A 24 mm hose brings the fiber to a robot's laser head. Its pull and twist must end on the head's body and not on the fiber's plug. This part carries the hose's clamp. Datum: the rear one of two M5 threads in the head's flat flank; "forward" runs along the hose's line, which is parallel to the flank and runs 24 mm beneath it, inside the head, straight under the datum.

- The second M5 thread is 39 mm forward. The head's body ends 9 mm behind the datum.
- The clamp, 44 × 24 mm and 48 high, stands with its middle 221 mm behind the datum, its base level with the flank. Two M5 × 60 screws, 34 apart across the line, pass through it.
- A bracket on the same flank comes within 16 mm of the line on one side.
- The hose may pull with 50 N in any direction.
- Spatter nearby; keep it light. 300 a year.

Flank and clamp base lie in one plane, so a straight flat bar does the job with no bends. I cut it by laser from 10 mm aluminium 6061-T6, then drill and tap it in a jig.

Along the head it is 24 mm wide. That leaves 4 mm to the bracket beside it. Toward the clamp it widens to 46 mm, so the clamp's full base is carried, and large radii ease the change of width.

The worst pull is square to the bar. At the rear screw, 221 mm from the clamp, the hole leaves 18.5 mm of width: 50 × 221/308 = 36 MPa, far below what the alloy bears. The free end moves about 1.5 mm, and whether the fiber bears that is to be tested.

The clamp screws go through 48 mm of clamp and have 12 mm left, so the 10 mm plate is tapped right through and needs no nuts.

CAD program (OpenSCAD, mm):

```openscad
// Hose arm. The brief's datum is at (-55, 109, 0); +y is forward, z = 0 lies on the head's flank, and +z points away from the head.

$fn = 96;
eps = 0.01;

CLEAR_M5 = 5.5;
HEAD_BLOCK = [-74, 8, 24, 100, 156];
FIBER_U = -55;
FIBER_W = 12;
FIBER_PLUG = 100;
// the hose ends this far behind the plug, in a clamp on an arm of the head
HOSE_GAP = 12;
HOSE_ARM = [24, 10];
HOSE_ARM_HOLES = [[FIBER_U, 109], [FIBER_U, 148]];
HOSE_CLAMP = [44, 24];
HOSE_CLAMP_SCREWS = 34;
HOSE_CLAMP_THREAD = 5;

HOSE_END = FIBER_W - FIBER_PLUG - HOSE_GAP;
HOSE_CLAMP_W = HOSE_END - HOSE_CLAMP[1] / 2;
HOSE_CLAMP_HOLES = [for (way = [1, -1]) [FIBER_U + way * HOSE_CLAMP_SCREWS / 2, HOSE_CLAMP_W]];

half = HOSE_ARM[0] / 2;
wide = HOSE_CLAMP[0] / 2 + 1;
side = [
    [half, HEAD_BLOCK[4], 5],
    [half, HOSE_END + 24, 30],
    [wide, HOSE_END, 8],
    [wide, HOSE_END - HOSE_CLAMP[1], 4]
];

function unit(v) = v / norm(v);
function spot(corner) = [corner[0], corner[1]];

// The points of the arc that rounds corner p between its neighbours
function rounded(before, p, after, r) =
    let (
        a = unit(before - p),
        b = unit(after - p),
        bend = acos(a * b) / 2,
        centre = p + unit(a + b) * r / sin(bend),
        start = p + a * r / tan(bend) - centre,
        from = atan2(start[1], start[0]),
        turn = (a[1] * b[0] - a[0] * b[1] > 0 ? 1 : -1) * (180 - 2 * bend),
        steps = ceil($fn * abs(turn) / 360)
    )
    [for (i = [0 : steps]) centre + r * [cos(from + turn * i / steps), sin(from + turn * i / steps)]];

// A face through corners [u, v, radius]
module outline(corners) {
    n = len(corners);
    polygon([
        for (k = [0 : n - 1])
            each rounded(spot(corners[(k + n - 1) % n]), spot(corners[k]),
                         spot(corners[(k + 1) % n]), corners[k][2])
    ]);
}

module holes(points, d, depth) {
    for (p = points)
        translate([p[0], p[1], -eps])
            cylinder(d = d, h = depth + 2 * eps);
}

difference() {
    linear_extrude(HOSE_ARM[1])
        outline([
            for (c = side) [FIBER_U + c[0], c[1], c[2]],
            for (k = [len(side) - 1 : -1 : 0]) [FIBER_U - side[k][0], side[k][1], side[k][2]]
        ]);

    // head screws
    holes(HOSE_ARM_HOLES, CLEAR_M5, HOSE_ARM[1]);

    // clamp screws
    holes(HOSE_CLAMP_HOLES, HOSE_CLAMP_THREAD, HOSE_ARM[1]);
}
```
